- The grip on top of a transmitter's control stick. It also holds a plastic dust dome in place.
- Datum: top of the dome's neck, z along the stick.
- Lever: steel, with an M3 thread that stands 5 mm above the neck.
- Dome neck: 6 mm across with a 3.2 mm hole. It must be clamped down against a collar on the lever.
- Moved by the thumb, 22° every way, for hours at a time. It must not work loose or strip when fitted firmly.
- It should look and feel better than the rest of the case.
- 60,000 a year.

The knob is both a grip and a nut. A thread in moulded plastic would creep under a lasting clamp load, so it is turned from aluminium bar and tapped M3.

The thread is 7 mm deep against 5 mm of lever. The lever therefore never touches bottom, and the foot always reaches the dome first. The foot is 6.5 mm across and covers the whole 6 mm neck.

The clamp load passes through the dome's plastic neck, which creeps as a plastic thread would, so with clamping alone the knob could work loose. The lever's designer is therefore asked for a dry polyamide patch on one side of its thread, from 1 to 4 mm below the tip. The bare first millimetre lets the knob start straight, and a patch at most 0.15 mm proud still passes through the dome's 3.2 mm hole. The patch must hold 0.06 N m with no clamp load left: a thumb that drags on the head's rim with 5 N turns the knob with only 5 N x 4 mm = 0.02 N m. Liquid threadlocker could run down and crack the neck.

Above it the waist stays at 6.5 mm, then a short cone opens to a head 8 mm across and 7 mm long. The thumb finds the head, and the step keeps it from sliding down. The head's top rim has a 0.5 mm radius, as a sharp corner would be wrong for hours under a thumb. Overall length is 17 mm. Every face is round about one axis, so the piece suits an automatic lathe.

The model, in FreeCAD:

```python
"""Stick knob. It screws onto the lever, and clamps the dome against the lever's collar."""

import FreeCAD as App
import Part
from FreeCAD import Vector

STICK_LEVER = 3
KNOB = (8, 17, 21)

KNOB_WAIST = 6.5
KNOB_HEAD = 7
KNOB_CONE = 1.5
KNOB_THREAD = 7
KNOB_RIM = 0.5  # radius of the top rim, under the thumb

d, length, _ = KNOB
head_z = length - KNOB_HEAD
cone_z = head_z - KNOB_CONE

waist = Part.makeCylinder(KNOB_WAIST / 2, cone_z)
cone = Part.makeCone(KNOB_WAIST / 2, d / 2, KNOB_CONE, Vector(0, 0, cone_z))
head = Part.makeCylinder(d / 2, KNOB_HEAD, Vector(0, 0, head_z))
rim = [e for e in head.Edges if abs(e.CenterOfMass.z - length) < 1e-6]
head = head.makeFillet(KNOB_RIM, rim)

knob = waist.multiFuse([cone, head]).removeSplitter()
knob = knob.cut(Part.makeCylinder(STICK_LEVER / 2, KNOB_THREAD))

result = knob
Part.show(result)
```
